Ten a year, please: the running ring of a turning print head. It is the moving half of the bearing and ties the head's four plastic segments together.

Datum: the turning axis and the segments' top face. Eight wheels, 24.4 mm across, stand round it on radius 167.3. Each has a 90 degree groove with its root at wheel radius 9.5, level with a plane 3 mm above the segments.

The segments have M4 screws on radius 140, in pairs 3.1 degrees either side of 0, 60, 120 and so on. Steel dowels, 3 mm thick, stand 2.7 mm proud on the same radius, 13 degrees either side of 60, 120, 240 and 300. They centre a toothed rim on the segments, so it must run true with the wheels.

Feeders and a belt drive fill the middle: keep clear a circle of radius 130 mm, cut off at 125 each way in x. The head weighs 2.3 kg and is driven with up to 6.1 N m.

The wheels and the toothed rim must share one axis, and that settles the process. A laser-cut blank of 6 mm 6061-T6 is screwed upside down to a board through its own holes. The rim, both chamfers and the dowel holes are then milled in one set-up.

The rim is 314.6 across, with 2.5 mm chamfers at 45 degrees and a 1 mm land between them. Its flanks would meet at radius 157.8, where the wheels' grooves have their roots, so the wheels run on flanks and not on the land.

The dowel holes are 3.1 wide for a slip fit, and blind: 3.8 deep, which leaves 2.2 mm above. Twelve plain 4.5 mm holes take the screws.

The bore is 264 across, with two flats 252 apart beside the feeders; the flats keep more metal there. The ring weighs about 0.36 kg.

The part in CadQuery (millimetres):

```python
"""Guide ring."""

import math
import cadquery as cq

M4_HOLE = 4.5
PIN_SLIP = 3.1
PIN_DRILL, PIN_DRILLED, PIN_REAMED, PIN_LEAD = 2.8, 3.8, 3.3, 0.3  # the dowels' blind holes: drill, depths, lead-in
RING_R = 157.3
RING_IN = 132
RING_FLAT = 126
RING_T = 6
RING_CHAMFER = 2.5
RING_SCREW_R, RING_PAIR = 140, 3.1
RING_ANGLES = [a + s * RING_PAIR for a in range(0, 360, 60) for s in (-1, 1)]
PIN_FROM_JOINT = 13
RING_PINS = [joint + s * PIN_FROM_JOINT for joint in (60, 120, 240, 300) for s in (-1, 1)]


def polar(r, angle):
    return r * math.cos(math.radians(angle)), r * math.sin(math.radians(angle))


def lathe(profile, angle=360):
    """A body of revolution about z from (r, z) points."""
    return cq.Workplane("XZ").polyline(profile).close().revolve(angle, (0, 0, 0), (0, 1, 0))


def pin_hole(d):
    """A dowel's blind hole from z = 0 up, drilled and reamed."""
    return lathe([(0, 0), (d / 2 + PIN_LEAD, 0), (d / 2, PIN_LEAD), (d / 2, PIN_REAMED), (PIN_DRILL / 2, PIN_REAMED), (PIN_DRILL / 2, PIN_DRILLED), (0, PIN_DRILLED)])


def make_guide_ring():
    edge, c = RING_R, RING_CHAMFER
    ring = lathe([(0, 0), (edge - c, 0), (edge, c), (edge, RING_T - c), (edge - c, RING_T), (0, RING_T)])
    opening = (
        cq.Workplane("XY")
        .circle(RING_IN)
        .extrude(RING_T)
        .intersect(cq.Workplane("XY").box(2 * RING_FLAT, 2 * RING_R, RING_T, centered=(True, True, False)))
    )
    pin = pin_hole(PIN_SLIP).val()
    pins = (
        cq.Workplane("XY")
        .pushPoints([polar(RING_SCREW_R, a) for a in RING_PINS])
        .eachpoint(lambda loc: pin.moved(loc))
    )
    return (
        ring.cut(opening)
        .faces(">Z")
        .workplane(origin=(0, 0, 0))
        .pushPoints([polar(RING_SCREW_R, a) for a in RING_ANGLES])
        .hole(M4_HOLE)
        .cut(pins)
    )


result = make_guide_ring()
```
